A gas spring holds up the cover of a beach robot. This piece anchors the spring's lower eye to the inner face of a frame rail. Four are needed a year.

Datum: the eye's axis where it meets the rail's face, with y pointing away from the rail.
- The eye is 9.5 wide, with its middle at y 20. It turns on an 8 mm shoulder screw with an M6 thread 11 long; the shoulder starts at y 15.
- The rail's face runs from 20 below the axis to 60 above it. It has M5 threads at 22 to each side, level with the axis.
- Load: 90 N from the spring, and 300 N along it when someone leans on the open cover.
- Salt spray.

The piece is a spacer with a thread in it, so a length of flat bar does the whole job: 64 long, 25 high and 15 thick. The thickness puts the shoulder screw's seat where the eye needs it.

The M6 thread goes right through the middle. All 11 mm of the screw's thread engage. The rail shuts the hole's far end and leaves a pocket 4 mm deep behind the screw, so the bar is set on the rail with jointing compound and the shoulder screw's thread in medium thread locker, which between them keep salt water out. Two 5.5 mm holes, 22 to each side, take the M5 screws.

The worst load acts 20 mm from the rail: 300 x 20 = 6 N m. Prying about an edge 12.5 mm from the screws, it pulls them with 480 N together, which is little for two M5. 6061-T6 holds the M6 thread well and is anodised against salt. The bar is sawn, drilled in a jig and tapped, with no milling.

CAD program (build123d, mm):

```python
"""Stay lug. Here y = 0 is the face that the shoulder screw seats on, and y runs toward the rail, whose face is at y = 15."""

from build123d import *

RAIL_IN = 235
STAY_FOOT = (165, 180)
STAY_Y = 215
STAY_FACE, STAY_SCREWS = STAY_Y + 5, (STAY_FOOT[0] - 22, STAY_FOOT[0] + 22)  # y of the faces beside its eyes; x on the rail
Y = Vector(0, 1, 0)
CUT = Mode.SUBTRACT
ON_BASE = (Align.CENTER, Align.CENTER, Align.MIN)


def block(x0, x1, y0, y1, z0, z1, r=0, along=Axis.Z, mode=Mode.ADD):
    """A box between these limits, with its edges along one axis rounded."""
    box = Solid.make_box(abs(x1 - x0), abs(y1 - y0), abs(z1 - z0), Plane((min(x0, x1), min(y0, y1), min(z0, z1))))
    add(box.fillet(r, box.edges().filter_by(along)) if r else box, mode=mode)


def rod(d, start, way, length, mode=Mode.ADD):
    with Locations(Plane(start, z_dir=way)):
        Cylinder(d / 2, length, align=ON_BASE, mode=mode)


def hole(d, start, way, depth):
    rod(d, start, way, depth, CUT)


thick = RAIL_IN - STAY_FACE
with BuildPart() as lug:
    block(STAY_SCREWS[0] - 10 - STAY_FOOT[0], STAY_SCREWS[1] + 10 - STAY_FOOT[0], 0, thick, -12.5, 12.5)
    hole(6, (0, 0, 0), Y, thick)  # M6, for the shoulder screw
    for x in STAY_SCREWS:
        hole(5.5, (x - STAY_FOOT[0], 0, 0), Y, thick)

result = lug.part
```
